This part holds the vacuum motor of a robot vacuum's dock from below and leads its exhaust air out. Datum: the motor's axis, heights from the room's floor, angles anticlockwise from its two leads, seen from above.
- Above: a ring 94 to 96 mm across ends at height 174. Three bosses for 2.9 mm screws end there too, at radius 54 and 117, 237 and 357 degrees.
- Motor: 0.85 kg, 86 mm across above height 144 and 62 below, but 76 over its brush holders, which stand at 0 and 180 degrees from 82 to 94. It stands on a rubber mount 34 mm across, whose underside is at 66.
- A felt ring, 92.4 outside, 61 inside, lies from 74 to 82 and must filter all the air.
- Leads drop at radius 37, 8 mm apart; the earth lead at radius 28, 60 degrees.
- Below: an air duct, top at 55.

It bears the motor's weight and 0.4 N m of starting torque, in warm air beside mains parts, so it must not feed a fire. We need 60,000 a year.

The part is a deep cup that carries a mains motor, so I mould it in flame-retardant polypropylene, which is tough under vibration. Walls and floor are 2 mm. The cup is 97 mm across at its rim, to meet the ring above, and 110 mm tall; 0.5 degrees of draft takes only 1 mm off its radius at the floor.

Three ears, 3 mm thick, take the screws. On the floor, a collar with a 34 mm bore keeps the rubber mount central. Six ribs, 1.5 mm thick and 8 high, stiffen the floor and hold the felt at height 74, so that air can spread beneath it. The bore there is about 91 mm, so the 92.4 mm felt is squeezed at its edge and no air slips past.

Six 18 mm holes between the ribs give 1,500 mm² for the exhaust. One lies under the two leads and the next under the earth lead, so neither needs an opening of its own.

CAD program (FreeCAD, mm):

```python
"""Motor shroud."""

import math
import FreeCAD as App
import Part
from FreeCAD import Vector

WALL = 2
DRAFT = 1
DEEP_DRAFT = 0.5  # on tall walls
CLEAR = {2.9: 3.3}
RIB = 1.5


def sin(angle):
    return math.sin(math.radians(angle))


def cos(angle):
    return math.cos(math.radians(angle))


def tan(angle):
    return math.tan(math.radians(angle))


SHROUD_R = 48.5
SHROUD_Z = (64, 174)
SHROUD_EARS = [(54 * cos(a), 54 * sin(a)) for a in (117, 237, 357)]
EAR_T = 3


def link(a, ra, b, rb):
    """Two circles and their outer tangents."""
    line = math.degrees(math.atan2(b[1] - a[1], b[0] - a[0]))
    spread = math.degrees(math.acos((ra - rb) / math.hypot(b[0] - a[0], b[1] - a[1])))

    def on(c, r, turn):
        return Vector(c[0] + r * cos(line + turn), c[1] + r * sin(line + turn), 0)

    return Part.Face(Part.Wire([
        Part.LineSegment(on(a, ra, -spread), on(b, rb, -spread)).toShape(),
        Part.Arc(on(b, rb, -spread), on(b, rb, 0), on(b, rb, spread)).toShape(),
        Part.LineSegment(on(b, rb, spread), on(a, ra, spread)).toShape(),
        Part.Arc(on(a, ra, spread), on(a, ra, 180), on(a, ra, -spread)).toShape(),
    ]))


def drum(r, z0, z1, draft=DRAFT):
    """A disc at z0, drawn to z1 and narrowing by the draft."""
    height = abs(z1 - z0)
    return Part.makeCone(r, r - height * tan(draft), height, Vector(0, 0, z0), Vector(0, 0, z1 - z0))


def rib(x0, x1, z0, z1, draft):
    """A rib along x, thinning from z0 to z1 by the draft."""
    low = RIB / 2
    high = low - (z1 - z0) * tan(draft)
    profile = Part.makePolygon([
        Vector(x0, -low, z0),
        Vector(x0, low, z0),
        Vector(x0, high, z1),
        Vector(x0, -high, z1),
        Vector(x0, -low, z0),
    ])
    return Part.Face(profile).extrude(Vector(x1 - x0, 0, 0))


foot, top = SHROUD_Z

part = drum(SHROUD_R, top, foot, DEEP_DRAFT)
ears = []
for p in SHROUD_EARS:
    ear = link(p, 3.8, (p[0] * 0.85, p[1] * 0.85), 6).extrude(Vector(0, 0, EAR_T))
    ears.append(ear.translated(Vector(0, 0, top - EAR_T)))
part = part.multiFuse(ears).removeSplitter()
part = part.cut(drum(SHROUD_R - WALL, top, foot + WALL, DEEP_DRAFT))

ring = drum(37.6 / 2, foot + WALL, foot + 11).cut(drum(34 / 2, foot + WALL, foot + 11, -DRAFT))
first_rib = rib(18, SHROUD_R - WALL, foot + WALL, foot + 10, DEEP_DRAFT)
ribs = [first_rib.rotated(Vector(0, 0, 0), Vector(0, 0, 1), 30 + 60 * i) for i in range(6)]
part = part.multiFuse([ring] + ribs).removeSplitter()

holes = [Part.makeCylinder(18 / 2, WALL, Vector(32 * cos(a), 32 * sin(a), foot)) for a in range(0, 360, 60)]
holes += [Part.makeCylinder(CLEAR[2.9] / 2, EAR_T, Vector(x, y, top - EAR_T)) for x, y in SHROUD_EARS]
part = part.cut(holes)

result = part.removeSplitter()
Part.show(result)
```
